- Weather cover over the electronics on a spray drone's deck. Datum: middle of the deck's top, y to tail, mm.
- Under it: an all-round 77 GHz radar, Ø110 x 96 high, at (0,0), which must see out through the cover; a radio and flight controller beside it, up to 60 high.
- Four Ø68 antennas on the deck's own posts at (±298,±430), with their feet 102 up. The cover lifts off over them.
- It carries a 95 g antenna with an M12 stud at (330,100), 159 up.
- Four lugs at y ±165 on both sides take M5 screws 16 up; their faces start at x ±555.5 and lean inward by 8.4°.
- Arm roots pass under the edge at x ±332: leave 150 x 25 open above each.
- Air load about 160 N at 14 m/s; sun, chemicals, washing.
- Room: 1,300 x 1,400, 200 high. 100 a year.

The radar rules out metal and carbon, and the sun rules out plain ABS. ASA sheet passes the beam and keeps its strength outdoors. Vacuum forming needs one open mould, which 100 covers a year can carry; an injection tool for a shell 1,115 mm wide and 1,232 mm long could not be justified.

The wall is 2 mm. The skirt leans by the lugs' 8.4°, which also frees the shell from its mould. Large flat areas would flutter at that thickness, so the crown rises in two steps, creases run across the corners, and the shoulder is rounded to 20 mm. The top stands 173 mm up.

After forming, a router trims the edge and cuts the arches, 160 mm wide and 30 mm high, over the arm roots. The arches are centred on the roots, at x ±332, because the 150 x 25 opening leaves little to spare: 33 mm further out, and with R28 corners, only 110 mm of the 150 would be open 25 mm up. Even on centre, R28 corners would close in to 136 mm at that height. With R15 corners 152 mm is open there, 1 mm more than needed on each side. The antenna holes are 72 mm, leaving 2 mm round each antenna as the cover lifts. A flat raised seat takes the M12 antenna. The nose has a scoop.

The part in build123d (millimetres):

```python
"""Canopy."""

import functools
import math
from build123d import *

UP = (Align.CENTER, Align.CENTER, Align.MIN)
CLEAR = {3: 3.4, 4: 4.5, 5: 5.5, 6: 6.6, 8: 9, 12: 13}


def sin(a):
    return math.sin(math.radians(a))


def cos(a):
    return math.cos(math.radians(a))


def tan(a):
    return math.tan(math.radians(a))


def mirrored(x, y):
    """A place at each corner: front right, front left, rear left, rear right."""
    return [(x, -y), (-x, -y), (-x, y), (x, y)]


CANOPY_WALL = 2
CANOPY_CORNER_ANGLE = 58
CANOPY_FLANK_ANGLE = 16
CANOPY = [  # height over the deck; distance of nose, corner, flank and side
    (-10, 619, 656, 593, 559, 120), (44, 604, 640, 584, 551, 120), (74, 530, 580, 550, 522, 118), (101, 450, 520, 510, 485, 115),
    (122, 390, 458, 460, 441, 110), (125, 385, 453, 455, 436, 108), (128, 381, 449, 451, 432, 106), (130, 376, 444, 446, 427, 104), (146, 295, 345, 356, 345, 90),
    (156, 228, 263, 273, 265, 75), (158, 222, 257, 267, 259, 73), (161, 217, 252, 262, 254, 71), (163, 210, 245, 255, 247, 69),
    (169, 135, 156, 162, 158, 45), (173, 55, 63, 66, 64, 18)]
CANOPY_CREASES, CANOPY_SHOULDER_R, CANOPY_EDGE = (0, 1, 3, 4, 7, 9, 12, 14), 20, 12
CANOPY_LEDGE, LEDGE_SLOPES, LEDGE_EDGE = [(318, 452, 79), (470, 462, 33)], (6, 55), 5  # a crease runs from each antenna to the skirt's corner beside its arch; the slopes ahead of and behind it
SCOOP_BEAD, SCOOP_BEAD_R = [(163, 578, -18), (178, 543, 50)], 7  # on each flank of the scoop
ANTENNAS = mirrored(298, 430)
ANTENNA_Z = 102
ANTENNA_D = 68
ANTENNA_HOLE = ANTENNA_D + 4  # the canopy lifts off over the short antennas
CANOPY_SCREW_Y = 165
CANOPY_SCREW_Z = 16
MAST_AT = (330, 100, 159)
CANOPY_HOLES = [((x, y, ANTENNA_Z), ANTENNA_HOLE) for x, y in ANTENNAS] + [(MAST_AT, CLEAR[12])]
SKIRT_LEAN = math.degrees(math.atan2(CANOPY[0][4] - CANOPY[1][4], CANOPY[1][0] - CANOPY[0][0]))
MAST_MOUND, ANTENNA_MOUND, ANTENNA_DIMPLE = (62, -28), (88, -44), (78, 35)  # flat, and slope of its flank
SCOOP, SCOOP_SPLAY, SCOOP_RUN = [(-14, 535, 148), (130, 462, 180)], 55, 180  # height, back wall, half width
ARCH_X, ARCH_Y, ARCH_W, ARCH_H, ARCH_R, ARCH_DEPTH = 332, 440, 160, 30, 15, 200  # 150 x 25 stays open over each arm root
ENDS = [Rot(0, 0, a) for a in (0, 180)]  # front and rear, or right and left


def facing(at, way):
    """A place whose z points that way."""
    return Plane(at, z_dir=way).location


def rounded(points, radius, plane=Plane.XY):
    face = Face(Wire.make_polygon(points))
    return plane * face.fillet_2d(radius, face.vertices())


def turned(profile):
    """A solid of revolution about z from its (diameter, z) outline."""
    with BuildPart() as part:
        with BuildSketch(Plane.XZ):
            Polygon(*[(d / 2, z) for d, z in profile], align=None)
        revolve(axis=Axis.Z)
    return part.part


def near(vertices, *points, within=0.5):
    return [v for v in vertices if any(math.hypot(v.X - x, v.Y - y) < within for x, y in points)]


def canopy_plan(z, nose, corner, flank, side, radius):
    """The canopy's outline at one height: twelve sides, each at its distance from the middle, with round corners."""
    sides = [(-90, nose), (-CANOPY_CORNER_ANGLE, corner), (-CANOPY_FLANK_ANGLE, flank), (0, side)]
    quarter = []
    for (a, p), (b, q) in zip(sides, sides[1:]):
        quarter.append(((p * sin(b) - q * sin(a)) / sin(b - a), (q * cos(a) - p * cos(b)) / sin(b - a)))
    half = quarter + [(x, -y) for x, y in reversed(quarter)]
    return rounded(half + [(-x, -y) for x, y in half], radius, Plane.XY.offset(z))


def canopy_rows(rows, wall):
    """The same rows a wall further in, square to the surface."""
    inner = []
    for k, row in enumerate(rows):
        bands = [rows[n:n + 2] for n in (max(k - 1, 0), min(k, len(rows) - 2))]
        slopes = [[math.degrees(math.atan2(high[0] - low[0], low[n] - high[n])) for low, high in bands] for n in range(1, 5)]  # below and above the row, on each side
        drop = wall * sum(cos((a + b) / 2) / cos((a - b) / 2) for a, b in slopes) / 4
        insets = [sum(sin(s) * (wall - drop * cos(s)) for s in pair) / sum(sin(s) ** 2 for s in pair) for pair in slopes]
        inner.append((row[0] - drop, *(v - i for v, i in zip(row[1:5], insets)), row[5] - sum(insets) / 4))
    return inner


def canopy_seat(d, slope, wall):
    """A flat on z = 0 with a rounded flank: a mound if the slope is negative, else a dimple."""
    high, d = math.copysign(50, slope), d + 2 * wall * tan(slope / 2)
    with BuildPart() as seat:
        add(turned([(0, -wall), (d, -wall), (d + 2 * high / tan(slope), high - wall), (0, high - wall)]))
        fillet(seat.edges().filter_by(GeomType.CIRCLE).sort_by(SortBy.RADIUS)[0], CANOPY_EDGE + math.copysign(wall, slope))
    return seat.part


def canopy_ledge(sx, sy, wall):
    """The room of the crease at one corner."""
    (start, end), (floor, back) = [Vector(sx * x, -y, z) for x, y, z in CANOPY_LEDGE], LEDGE_SLOPES
    with BuildPart() as ledge:
        with BuildSketch(Plane(start, x_dir=(end - start).cross(Vector(0, 0, sx)), z_dir=sx * (start - end))) as vee:
            Polygon((0, 0), (90, -90 * tan(floor)), (90, 60), (-60 / tan(back), 60), align=None)
            fillet(near(vee.vertices(), (0, 0)), 8)
            if wall:
                offset(amount=wall)
        extrude(amount=-1.4 * sx * (end - start).length)
    return ledge.part if sy < 0 else ledge.part.mirror(Plane.XZ)


def scoop_bead(sx, wall):
    start, end = [Vector(sx * x, -y, z) for x, y, z in SCOOP_BEAD]
    with BuildPart() as bead:
        with Locations(facing(start, end - start) * Pos(0, 0, 14)):
            Cylinder(SCOOP_BEAD_R - wall, (end - start).length - 14 - wall, align=UP)
        fillet(bead.edges().filter_by(GeomType.CIRCLE).sort_by(Axis.Z)[-1], SCOOP_BEAD_R - wall - 0.5)
    return bead.part


@functools.cache
def canopy_body(wall=0.0):
    """The canopy as a solid; with a wall, the room inside it."""
    with BuildPart() as body:
        plans = [canopy_plan(*row) for row in canopy_rows(CANOPY, wall)]
        for low, high in zip(CANOPY_CREASES, CANOPY_CREASES[1:]):  # skirt, shoulder, and the crown in two steps
            loft(plans[low:high + 1])
        fillet(body.edges().filter_by(lambda edge: all(abs(v.Z - plans[1].center().Z) < 0.01 for v in edge.vertices())), CANOPY_SHOULDER_R - wall)
        scoop = []
        for z, back, half in SCOOP:
            y, x = -back + 1.1 * wall, half + 0.7 * wall
            scoop.append(rounded([(-x - SCOOP_SPLAY, y - SCOOP_RUN), (x + SCOOP_SPLAY, y - SCOOP_RUN), (x, y), (-x, y)], 14 + wall, Plane.XY.offset(z)))
        loft(scoop, mode=Mode.SUBTRACT)
        fillet(body.edges(Select.NEW).filter_by_position(Axis.Z, 0, CANOPY[-1][0]), CANOPY_EDGE - wall)
        add([scoop_bead(sx, wall) for sx in (1, -1)])
        add([canopy_ledge(sx, sy, wall) for sx, sy in mirrored(1, 1)], mode=Mode.SUBTRACT)
        fillet(body.edges(Select.NEW), LEDGE_EDGE - wall)
        add(canopy_seat(*MAST_MOUND, wall).moved(Pos(MAST_AT)))
        for x, y in ANTENNAS:  # each seat is half raised and half sunk
            add(canopy_seat(*ANTENNA_MOUND, wall).moved(Pos(x, y, ANTENNA_Z + 1)))
            add(canopy_seat(*ANTENNA_DIMPLE, wall).moved(Pos(x, y, ANTENNA_Z)), mode=Mode.SUBTRACT)
    return body.part


def skirt_x(z):
    return CANOPY[0][4] - (z - CANOPY[0][0]) * tan(SKIRT_LEAN)


SKIRT_OUT = Vector(cos(SKIRT_LEAN), 0, sin(SKIRT_LEAN))
CANOPY_SIDES = [end * Pos(0, y, 0) for end in ENDS for y in (-CANOPY_SCREW_Y, CANOPY_SCREW_Y)]
CANOPY_SCREWS = [side * facing((skirt_x(CANOPY_SCREW_Z), 0, CANOPY_SCREW_Z), SKIRT_OUT) for side in CANOPY_SIDES]

with BuildPart() as canopy:
    add(canopy_body())
    add(canopy_body(CANOPY_WALL), mode=Mode.SUBTRACT)
    split(bisect_by=Plane.XY)
    for way in (Plane.XZ.offset(ARCH_Y), Plane.XZ.offset(-ARCH_Y - ARCH_DEPTH)):
        with BuildSketch(way):  # arches over the arm roots
            with Locations((ARCH_X, 0), (-ARCH_X, 0)):
                RectangleRounded(ARCH_W, 2 * ARCH_H, ARCH_R)
        extrude(amount=ARCH_DEPTH, mode=Mode.SUBTRACT)
    for at, d in CANOPY_HOLES:
        with Locations(at):
            Cylinder(d / 2, 20, mode=Mode.SUBTRACT)
    with Locations(*CANOPY_SCREWS):
        Cylinder(CLEAR[5] / 2, 10, mode=Mode.SUBTRACT)

result = canopy.part
```
